A 2.4 kg sealed battery, 65 mm wide, 151 mm long and 94 mm high, stands on the floor of a mobile robot and must stay there when the robot is carried or tipped; allow 70 N upwards. This piece holds it down across the middle of its top. Two M5 threads in the floor lie 37 mm to either side of the battery's centre, across its width. The terminals stand 61 mm from the centre along its length, and a cover lies 12.5 mm above the battery, which also has to clear the screw heads. One piece a year.

The job is a short bridge over a 65 mm battery, with 12.5 mm of height for bridge and screw heads together. A flat strip does it: aluminium 5052-H32, 4 mm thick and 20 mm wide, laser cut with round ends and two 5.5 mm holes 74 mm apart. With 5 mm heads on long M5 cap screws, the stack is 9 mm high and leaves 3.5 mm under the cover.

If the whole 70 N pressed on the middle, the stress would be 70 x 74 / 4 / 53 mm³ = 24 MPa, far below yield. The 20 mm width ends 10 mm from the centre line, more than 45 mm from the terminals, so the bare metal can't bridge them in place. Tumbling takes off the burrs that would cut the battery's case.

The model, in build123d:

```python
"""Battery clamp."""

from math import cos, radians, sin
from build123d import *

CLEAR = {3: 3.4, 4: 4.5, 5: 5.5, 6: 6.6}
CLAMP_SPAN, CLAMP_W, CLAMP_T = 74, 20, 4


def polar(r, angle):
    return r * cos(radians(angle)), r * sin(radians(angle))


def circle_of(d, count, start=0, at=(0, 0)):
    """The places of a bolt circle."""
    return [(at[0] + x, at[1] + y) for x, y in (polar(d / 2, start + k * 360 / count) for k in range(count))]


def holes(d, places):
    """Through holes along z."""
    with Locations(*places):
        Hole(d / 2)


with BuildPart() as part:
    with BuildSketch():
        SlotCenterToCenter(CLAMP_SPAN, CLAMP_W)
    extrude(amount=CLAMP_T)
    holes(CLEAR[5], circle_of(CLAMP_SPAN, 2))

result = part.part
```
